Each of the two track drives in a window cleaning robot needs a worm, so 100,000 a year. It turns a 35-tooth acetal wheel of module 0.6 at 35:1, with 14.1 mm between the axes. When the power fails, the robot's weight must not drive it backward. The motor gives 7.6 mN m at 7,500 rpm. Measured along the worm's axis from the point opposite the wheel's centre, the motor's boss ends at +12.3 mm. Its 2 mm shaft reaches in to +1.5 mm and has a flat, 0.75 mm from the axis. On the far side a 683 ball bearing (3 x 7 x 3 mm) sits from -8 to -11 mm and takes the thrust in both directions, about 8 N, or 17 N if a track jams. The drive is packed with grease.

A ratio of 35:1 on 35 teeth means a single start. The wheel's pitch diameter is 21 mm, so 14.1 mm between the axes leaves 7.2 mm for the worm. The lead angle is then atan(0.6/7.2) = 4.8 degrees. That is under the 5.7 that a friction of 0.1 gives, but greased brass on acetal can fall to 0.05, or 2.9 degrees, and then the thread alone does not hold. The robot weighs 14.5 N with full tanks. Half of that on each track, at the drive wheel's 15.9 mm and through the 4:1 planetary stage, puts 2.7 N on the worm wheel's teeth, which would turn the worm with 0.3 mN m. The motor's brushes and magnets must hold that, so the motor chosen must take at least 0.6 mN m to turn without power; measure this before the worm is ordered.

Brass runs well on acetal and cuts fast. Bore, thread and journal are turned in one chucking, so they share an axis; at 7,500 rpm a crooked thread would hum. The thread is 12 mm long at its root and, with its ends chamfered, 9 mm at its crest. The wheel's teeth reach past the pitch line over 7.2 mm, so the full thread covers them.

Toward the motor a 5.4 mm hub takes the shaft in a 2 mm bore, and an M1.6 set screw at 8.2 mm bears on the flat. The other end is a 3.005 mm journal, a light press in the bearing, with a 4.2 mm shoulder that touches only the inner ring.

The model, in build123d:

```python
"""Worm. Along z, from the journal to the hub; single start, right-handed."""

from math import pi, radians, tan
from build123d import *

MODULE = 0.6
WORM_D, WORM_HALF, WORM_END, WORM_HUB_D, WORM_JOURNAL_D = 7.2, 6, 10, 5.4, 3
WORM_RUN_OUT, WORM_SHOULDER, WORM_NECK_D, WORM_BORE_END, WORM_PLAY = 6.7, 8, 4.2, 0.5, 0.03
BEARING_W = 3
WORM_TIP, JOURNAL_PRESS = WORM_SHOULDER + BEARING_W + 0.3, 0.005  # the bearing's seat is m5, 3.002 to 3.006
SET_SCREW_D = 1.6
SET_SCREW_AT = 8.2
MOTOR_SHAFT_D = 2
SUB = Mode.SUBTRACT


def along_x(d, x0, x1, y, z, mode=Mode.ADD):
    add(Solid.make_cylinder(d / 2, x1 - x0, Plane((x0, y, z), x_dir=(0, 0.6, 0.8), z_dir=(1, 0, 0))), mode=mode)


def turned(profile, mode=Mode.ADD):
    """Revolves a closed profile of (r, z) about z."""
    with BuildSketch(Plane.XZ) as section:
        Polygon(*profile, align=None)
    revolve(section.sketch, Axis.Z, mode=mode)


lead, tip, root = pi * MODULE, WORM_D / 2 + MODULE, WORM_D / 2 - 1.25 * MODULE
half = lambda r: lead / 4 + WORM_PLAY / 2 + (r - WORM_D / 2) * tan(radians(20))
with BuildPart() as turn:
    with BuildSketch(Plane.XZ):
        Polygon((root, -half(root)), (tip + 0.1, -half(tip + 0.1)), (tip + 0.1, half(tip + 0.1)), (root, half(root)), align=None)
    sweep(path=Helix(lead, lead, root, mode=Mode.PRIVATE), is_frenet=True)
with BuildPart() as worm:
    hub, neck, pin = WORM_HUB_D / 2, WORM_NECK_D / 2, (WORM_JOURNAL_D + JOURNAL_PRESS) / 2
    turned([(0, -WORM_TIP), (pin - 0.3, -WORM_TIP), (pin, -WORM_TIP + 0.3), (pin, -WORM_SHOULDER), (neck, -WORM_SHOULDER), (neck, -WORM_RUN_OUT), (hub, -WORM_RUN_OUT),
            (hub, -WORM_HALF), (tip, -WORM_HALF + tip - hub),
            (tip, WORM_HALF - tip + hub), (hub, WORM_HALF), (hub, WORM_END - 0.3), (hub - 0.3, WORM_END), (MOTOR_SHAFT_D / 2 + 0.3, WORM_END), (MOTOR_SHAFT_D / 2, WORM_END - 0.3),
            (MOTOR_SHAFT_D / 2, WORM_BORE_END + 0.5), (0.9, WORM_BORE_END + 0.4), (0.9, WORM_BORE_END - 0.06), (0, WORM_BORE_END - 0.6)])
    for k in range(-4, 4):
        add(Pos(0, 0, k * lead) * turn.part, mode=SUB)
    along_x(SET_SCREW_D, -tip, tip, 0, SET_SCREW_AT, SUB)

result = worm.part
```
